Behind each of the three LEDs of a fluorescence light source, a filter and a lens lie loose in a round port. Your ring holds them down.

From the port's inner shoulder outward come: the filter, 2 mm thick; the lens, 5 mm thick; a rubber O-ring of 12 mm inside diameter and 1.5 mm section; then your ring. The port is 15.1 mm across and 15 mm deep. The LED's flat circuit board is screwed over its mouth and presses on the ring. The O-ring should be squeezed by 15 to 25%, enough to stop rattling without straining the glass. The LED itself, 3.5 mm square, stands 2 mm into the port, and its light needs at least 11 mm of free width. Reflections from the ring would reach the camera. 900 pieces a year.

The length is what matters here. Filter and lens take 7 mm of the 15 mm port. At 6.8 mm long, the ring leaves 1.2 mm for the 1.5 mm O-ring, which is a squeeze of 20%, the middle of the allowed range. Each 0.1 mm of error in the stack shifts that by about 7 points, so the ring is parted off and then faced to length.

It is turned from 6061 and anodised black against reflections. The outside is 15 mm, 0.1 mm under the port, with a 0.3 mm bevel on the inner end to start it. The bore of 12.5 mm clears both the LED and its light. The wall of 1.25 mm still covers the middle of the O-ring's section, at 13.5 mm diameter, so the rubber cannot slip inside the ring.

CAD program (FreeCAD, mm):

```python
"""Lens ring."""

import FreeCAD as App
import Part
from FreeCAD import Vector

PORT_D = 15


def turned(*profile):
    """Revolves a profile of (radius, z) about z."""
    points = [Vector(r, 0, z) for r, z in profile]
    face = Part.Face(Part.makePolygon(points + points[:1]))
    return face.revolve(Vector(0, 0, 0), Vector(0, 0, 1), 360)


RING_L = 6.8

ring = turned((6.25, 0), (PORT_D / 2, 0), (PORT_D / 2, RING_L - 0.3), (PORT_D / 2 - 0.3, RING_L), (6.25, RING_L))

result = ring
Part.show(result)
```
